The oil gauge on a sealed transformer shows the level by coloured markers on a thin rod. This part floats in the gauge's tube and carries the rod.

Heights count from the tube's floor.

- Tube: 34.1 mm bore. The markers' underside is at 166 mm when the level is right, and everything sinks 30 mm when oil is lost.
- Rod: 4 mm in diameter, on the tube's axis, held at its lower end. Rod and markers weigh about 15 g.
- Oil: 0.87 g/cm³, up to about 100 °C, at up to 28 kPa.
- The same tube feeds a pressure relief valve. Oil enters by four 12 mm ports in the floor, centred 10 mm from the axis. The way past the float must be no smaller than these ports together, 452 mm², and they must not be shut off when it rests on the floor.
- It must not soak up oil over many years.
- 600 a year.

Lift asks for a thick float and the relief valve for a thin one. At 24 mm diameter the ring left open in the tube is π/4 × (34.1² - 24²) = 461 mm², just over the 452 mm² of the ports. Resting on the floor, the float reaches 12 mm from the axis and the ports 16 mm, so part of each stays open.

The rest of the lift comes from length. At 110 mm the float displaces 49.5 cm³, which carries 49.5 × 0.87 = 43 g. Less the 15 g of rod and markers, 28 g remain, so the foam has to be well under 0.56 g/cm³. With 30 mm of travel below it, the float's top stands at 140 mm, clear of the markers.

I use hard closed-cell nitrile foam, which withstands oil and has no seam or shell that could leak. It is cut from rod, with no mould to pay for.

A hole of 4.1 mm, 20 mm deep, takes the rod with room for glue.

The model, in CadQuery:

```python
"""Float. Closed-cell nitrile foam, drilled for the stem; it leaves 460 mm2 of the tube free for the relief valve.
z = 0 is the float's underside, 30 mm above the tube's floor when the level is right."""

import cadquery as cq

FLOAT_D = 24
FLOAT_H = 110
FLOAT_SOCKET = 20
FLOAT_BORE = 4.1
DRILL_POINT = 0.3  # in diameters

bore, floor = FLOAT_BORE / 2, FLOAT_H - FLOAT_SOCKET

result = (
    cq.Workplane("XZ")
    .polyline(
        [
            (0, 0),
            (FLOAT_D / 2, 0),
            (FLOAT_D / 2, FLOAT_H),
            (bore, FLOAT_H),
            (bore, floor),
            (0, floor - DRILL_POINT * FLOAT_BORE),
        ]
    )
    .close()
    .revolve(360, (0, 0, 0), (0, 1, 0))
)
```
